A wafer-pod seat rests on four soft gel dampers above an aluminium frame. Each damper needs a firm base on its rail.

- Rail: 40 mm wide and 40 mm high, edges rounded to 2 mm, with an 8.2 mm slot along the middle of its top.
- Damper: gel foot 22 mm across, centred over the slot, with an M5 stud 12 mm long. The gel must not sink into the slot.
- The stud screws into a nut in the slot, whose thread starts 3.3 mm below the rail's top.
- The base must not turn when the damper is screwed down, and must slide along the rail for setting.
- The damper's foot may stand at most 8 mm above the rail, since the height of the whole seat is limited.
- Load: up to 4 kg on each damper.
- Cleanroom, wiped with alcohol.
- Quantity: 1,200 a year.

One stud holds damper and bracket together, so the bracket itself has to resist turning. I fold it from 2 mm stainless 304 as an angle. The top lies on the rail, and a tongue 50 mm wide and 38 mm long hangs flat against the rail's side. The inside bend radius is 2 mm, like the rail's edge, so both faces can seat.

The top is 90 mm long and closed except for a 5.5 mm hole for the stud. It bridges the slot and gives the gel foot a flat surface. Its load is only 4 x 9.81 = 39 N.

At 2 mm thick it uses little of the 8 mm allowed, and 10 mm of the stud still reach into the rail. With the nut's thread starting at 3.3 mm, 6.7 mm engage. Two slots, 5.5 mm wide and 30 mm apart, are open at the tongue's lower edge.

Laser cutting and folding need no tool of their own. The edges are tumbled and the part is passivated, so it can be wiped with alcohol.

CAD program (OpenSCAD, mm):

```openscad
// Saddle bracket. The rail's top face is z = 0; the tongue hangs down its -y face.

$fn = 96;

PROFILE = 40;
HALF = PROFILE / 2;
BRACKET_T = 2;
SADDLE_L = 90;
SADDLE_W = 42;
TONGUE_W = 50;
TONGUE_H = 38;
TONGUE_SLOT = 5.5;
TONGUE_SLOT_PITCH = 30;
TONGUE_SLOT_L = 26;
SIDES = [-1, 1];
eps = 0.01;

function arc(centre, r, from, to, steps = 24) =
    [for (i = [0:steps])
        let (a = from + (to - from) * i / steps)
        centre + r * [cos(a), sin(a)]];

// Section of the tongue and its bend, with an inside radius of one thickness.
module folded(t) {
    r = t;
    centre = [-HALF + r, -r];
    polygon(concat(
        [[-HALF, -TONGUE_H]],
        arc(centre, r, 180, 90),
        [[0, 0], [0, t]],
        arc(centre, r + t, 90, 180),
        [[-HALF - t, -TONGUE_H]]
    ));
}

module top() {
    translate([0, SADDLE_W / 2 - HALF + BRACKET_T])
        offset(r = 2) offset(delta = -2)
            square([SADDLE_L, SADDLE_W], center = true);
}

module tongue_slot() {
    hull()
        for (s = SIDES)
            translate([0, s * (TONGUE_SLOT_L - TONGUE_SLOT / 2)])
                circle(d = TONGUE_SLOT);
}

module bracket() {
    difference() {
        union() {
            linear_extrude(BRACKET_T) top();
            rotate([90, 0, 90])
                linear_extrude(TONGUE_W, center = true) folded(BRACKET_T);
        }
        for (s = SIDES)
            translate([s * TONGUE_SLOT_PITCH / 2, -HALF + eps, -TONGUE_H])
                rotate([90, 0, 0])
                    linear_extrude(BRACKET_T + 2 * eps) tongue_slot();
        translate([0, 0, -eps])
            cylinder(h = BRACKET_T + 2 * eps, r = 5.5 / 2);
    }
}

bracket();
```
